- Carries the electronics of a spraying drone under its nose cover. Datum: the deck's centre, x across the aircraft, y aft.
- Stands on four M3 spacers, 12 mm high, at (±120, 12) and (±71, -39).
- Modules, held by foam tape: flight controller 54 × 72 mm at (0, 0); power module 42 × 36 at (-89, -16); bus hub 42 × 32 at (-89, 22); radio 44 × 66 at (90, 2). Together 227 g.
- Their leads come up from a hatch below, 120 mm across and 76 mm fore and aft, centred on the datum, and must reach the modules' facing sides.
- Room: x ±145, y from -70 to 48.
- Rotor vibration; damp air, no direct spray.
- 300 a year.

Four light modules need a flat, stiff floor and a way up for their leads. A 2 mm sheet of 5052 aluminium, cut by laser, does that with no bends and no tool.

The plate is 250 × 90 mm, which takes in all four modules and the spacers and stays 3 mm short of the room's rear limit. Its corners have a 6 mm radius.

The leads decide the openings. Between the flight controller's side at x = 27 and the outer modules at x = 68 there is a free strip on each side. Each strip gets a slot of 26 × 76 mm, from x = 33 to 59, which lies over the hatch. So a lead rises straight and turns either way into a module. The slots have 3 mm corners.

The M3 holes are 3.4 mm. The plate weighs 18,500 mm² × 2 mm × 2.7 g/cm³ = 100 g.

CAD program (OpenSCAD, mm):

```openscad
// Deck. x and y are the aircraft's: the brief's datum, the deck's centre, lies at (0, -252). The underside is at z = 0.

$fn = 96;

clear_3 = 3.4;
sheet_t = 2;
deck = [250, 90];
deck_y = -252;
deck_slot = [26, 76];
deck_slot_x = 46;
deck_posts = [for (s = [-1, 1], p = [[120, -240], [71, -291]]) [p.x * s, p.y]];

module rounded_rectangle(size, r) {
    offset(r) square([size.x - 2 * r, size.y - 2 * r], center = true);
}

linear_extrude(sheet_t)
    difference() {
        translate([0, deck_y])
            difference() {
                rounded_rectangle(deck, 6);
                for (x = [deck_slot_x, -deck_slot_x])
                    translate([x, 0]) rounded_rectangle(deck_slot, 3);
            }
        for (p = deck_posts)
            translate(p) circle(d = clear_3);
    }
```
